- Rim of a jewellery stand's upper wheel. A finger pushes it round with up to 0.5 N.
- Datum: the wheel's axis and the rim's mid-plane.
- Four spokes of 2.5 mm wire touch it from inside, 90 degrees apart. Where they touch, their centrelines lie 109.4 mm from the axis and 1 mm above the mid-plane, and the tops should be level.
- 23 hooks of 2.5 mm wire are fixed under it by their square-cut ends, evenly spaced. They reach 17 mm outward.
- The wheel with its hooks must stay within 300 mm across.
- Load: 10 N spread over the hooks, or 3 N on one.
- Open look, painted black; 20,000 a year.

Round wire of 4.5 mm suits both neighbours. It is 1 mm wider than a hook's end on each side, so the whole end lands on it. Its top is also level with spokes that lie 1 mm above its middle. From the spokes' position the centreline radius comes to 109.4 + 3.35 = 112.75 mm, or 230 mm outside. With hooks the wheel is 259 mm across.

The rim is lightly loaded. Taken as a straight beam over the 177 mm between spokes, 3 N gives 3 × 177 / 4 = 133 N mm, or 15 MPa. S235 wire is ample, and it welds well.

The wire is rolled to one radius, butt welded shut and trimmed. A seam 0.2 mm high and 1.2 mm wide remains. It has to sit between two hooks, so that no hook is welded onto it.

The part in CadQuery (millimetres):

```python
"""Upper ring."""

import cadquery as cq

RING_WIRE = 4.5
UPPER_RING_D = 230
BUTT_H = 0.2
BUTT_W = 1.2
UPPER_RING_R = (UPPER_RING_D - RING_WIRE) / 2
radius = UPPER_RING_R

ring = (
    cq.Workplane("XZ")
    .moveTo(radius, 0)
    .circle(RING_WIRE / 2)
    .revolve(360, (0, 0, 0), (0, 1, 0))
)
butt = (
    cq.Workplane("XZ")
    .moveTo(radius, 0)
    .circle(RING_WIRE / 2 + BUTT_H)
    .extrude(BUTT_W / 2, both=True)
)

result = ring.union(butt)
```
